Hollow rotor shaft for a robot joint; two joints use it, so 300 a year. z runs toward the output from the drive's mounting shoulder.

- A tube of Ø25, which turns only with the joint's slow output, passes through the whole shaft.
- Ball bearings 35 × 47 × 7 at z −35.5 to −28.5 and z 49 to 56. Springs push the shaft rearward against the rear one with 300 N.
- Magnet rotor, bore 44, z −22 to −4, bonded on from the rear.
- Shaft seal for Ø40, lip between z 7.5 and 11.5; grease on the output side.
- Gear input, bore 35, z 33 to 49, on a 3 × 12 key.
- A brake disc slides along the shaft between z −57 and −37 and must turn with it, 2.5 N m.
- An encoder ring, 4.5 mm long, starts at z −62.

The motor gives 2 N m, and about 5 N m at peak, at 2,420 rpm.

The seal decides the material. On Ø40 at 2,420 rpm its lip runs at 5 m/s, so it needs a hard, smooth land that doesn't rust. I use stainless 420, turned, hardened, and ground on the land and both bearing seats.

The bore is Ø26, which leaves 0.5 mm round the tube. The shaft runs from z −62 to 58.

Diameters step so that each piece slides on from its own end. From the rear, the bearing stops on a Ø37.6 shoulder at z −28.5, which takes the springs' 300 N. The rotor stops on a Ø46 collar at z −4. From the front come the seal, then gear input and bearing on Ø35. Snap-ring grooves lie outside both bearings.

The Ø34 tail has four flats, 0.5 mm deep, which turn the brake disc and let it slide. The keyway is 1.8 mm deep and leaves the thinnest wall, 2.7 mm, ample for 5 N m.

The model, in CadQuery:

```python
"""Motor shaft 32."""

import cadquery as cq

BOND = 0.06
EDGE = 0.5
READ_POST = 6
RING_OFF = 1
WINDING = 4
PILOT_END = 0.3  # chamfer at the ends and the journals
LIP, GENERATOR_HUB = 1.5, 2  # the rear bearing is bonded in between the housing's lip and the brake's spigot, and locates the shaft
GROOVE_W = 0.9
GROOVE_DEEP = 0.4
FLAT_DEEP = 0.5
KEYWAY = 1.8  # DIN 6885: depth in shaft

# One size of joint. z runs toward the output, from the shoulder that the drive stands on in its housing.
flange, hat, race, spline = 6, 4, 24, 14
bore = 22
bearing_d, bearing_w = 35, 7
seal_d = 40
motor_l = 26
rotor_d = 44
brake_l = 20
key_w, key_l = 3, 12

spline_z = flange + hat + race + 1
hub_z = spline_z - GENERATOR_HUB
plate_z = spline_z + spline
front_z = plate_z + bearing_w
lip_z = -motor_l - 1 - LIP
bearing_z = lip_z - bearing_w
back_z = bearing_z - LIP
ring_z = back_z - brake_l - READ_POST + RING_OFF
tail_d = bearing_d - 1
tube_d = bore + 3

# Radii of the half section
rear, front = ring_z, front_z + 2
step = back_z - EDGE
inside = (tube_d + 1) / 2
tail = tail_d / 2
journal = (bearing_d + 0.01) / 2
abut = (bearing_d + 2.6) / 2
seat = (rotor_d - BOND) / 2
collar = (rotor_d + 2) / 2
land = seal_d / 2

shaft = (
    cq.Workplane("XZ")
    .moveTo(inside, rear)
    .lineTo(tail - PILOT_END, rear)
    .lineTo(tail, rear + PILOT_END)
    .lineTo(tail, step)
    .lineTo(journal - PILOT_END, step)
    .lineTo(journal, step + PILOT_END)
    .lineTo(journal, lip_z)
    .lineTo(abut, lip_z)
    .lineTo(abut, WINDING - motor_l)
    .lineTo(seat - EDGE, WINDING - motor_l)
    .lineTo(seat, WINDING - motor_l + EDGE)
    .lineTo(seat, -WINDING)
    .lineTo(collar, -WINDING)
    .lineTo(collar, -1)
    .lineTo(land + EDGE, -1)
    .tangentArcPoint((land, -1 + EDGE), relative=False)
    .lineTo(land, hub_z - EDGE)
    .lineTo(land - EDGE, hub_z)
    .lineTo(journal, hub_z)
    .lineTo(journal, front - PILOT_END)
    .lineTo(journal - PILOT_END, front)
    .lineTo(inside, front)
    .close()
    .revolve(360, (0, 0, 0), (0, 1, 0))
)

# Where the grooves begin: behind the rear bearing, and before the front one.
for z in (bearing_z - GROOVE_W, front_z):
    groove = (
        cq.Workplane("XY", origin=(0, 0, z))
        .circle((bearing_d + 1) / 2)
        .circle(bearing_d / 2 - GROOVE_DEEP)
        .extrude(GROOVE_W)
    )
    shaft = shaft.cut(groove)

# Four flats on the tail
across = tail_d - 2 * FLAT_DEEP
flats = (
    cq.Workplane("XY", origin=(0, 0, ring_z))
    .rect(tail_d + 2, tail_d + 2)
    .rect(across, across)
    .extrude(step - ring_z)
)
shaft = shaft.cut(flats)

# Keyway
keyway = (
    cq.Workplane("YZ", origin=(bearing_d / 2 - KEYWAY, 0, (hub_z + plate_z) / 2))
    .slot2D(key_l, key_w, 90)
    .extrude(key_w)
)

result = shaft.cut(keyway)
```
